- Carries a drone's flight controller on soft mounts, so that rotor vibration stays out of its sensors.
- Controller: 70 x 44 x 15 mm, 75 g, two M3 threads underneath, 50 mm apart on its long centre line.
- Mounts: four gel cylinders, 12 mm diameter and height, M3 thread on top, 0.6 N/mm each. They stand on an 84 x 42 mm rectangle centred under the controller.
- The slowest rotor speed in hover is 57 Hz. The controller should ring at under half of that.
- Room: 110 x 70 mm, with cables on all sides.
- One per aircraft, 50 a year. Damp air, up to 60 °C.

Four mounts give 2.4 N/mm. To ring below 28.5 Hz they need at least 75 g on them, and the controller alone is just that. The tray may therefore weigh something, but it must not bend, or it adds a resonance of its own.

A flat 2 mm phenolic laminate sheet, 96 x 56 mm, weighs about 15 g. With screws that makes 95 g, and the square root of 2,400 N/m over 0.095 kg, divided by 2π, gives 25 Hz. The sheet is stiff for its weight and can't short a cable that rubs on it.

The mounts lie outside the controller's ends, so their screws can be reached from above with the controller in place. The controller's two screws come from below, where the 12 mm mounts leave room for their heads. All six holes are 3.4 mm, at least 4 mm from an edge.

Routing cuts outline and holes in one clamping. The 6 mm corners keep cables from catching.

The model, in build123d:

```python
"""Pilot tray."""

from build123d import *

WALL_T = 2
TRAY = (96, 56)
TRAY_R = 6
TRAY_PITCH = (84, 42)
PILOT_PITCH = 50
CLEAR = {3: 3.4, 4: 4.5}


def grid(pitch, centre=(0, 0)):
    return [(centre[0] + i * pitch[0] / 2, centre[1] + j * pitch[1] / 2) for i, j in ((1, 1), (-1, 1), (-1, -1), (1, -1))]


SIDES = (1, -1)
CUT = Mode.SUBTRACT


def rounded(corners):
    """A sketch of a polygon whose corners (x, y, radius) are rounded."""
    with BuildSketch() as sketch:
        Polygon(*[corner[:2] for corner in corners], align=None)
        for x, y, radius in corners:
            if radius:
                fillet(sketch.vertices().sort_by_distance((x, y, 0))[0], radius)
    return sketch.sketch


def box_corners(size, radius, centre=(0, 0)):
    return [(x, y, radius) for x, y in grid(size[:2], centre)]


TRAY_HOLES = {CLEAR[3]: grid(TRAY_PITCH) + [(s * PILOT_PITCH / 2, 0) for s in SIDES]}
corners = box_corners(TRAY, TRAY_R)
thickness = WALL_T
holes = TRAY_HOLES

with BuildPart() as sheet:
    with BuildSketch():
        add(rounded(corners))
        for diameter, points in holes.items():
            with Locations(*points):
                Circle(diameter / 2, mode=CUT)
    extrude(amount=thickness)

result = sheet.part
```
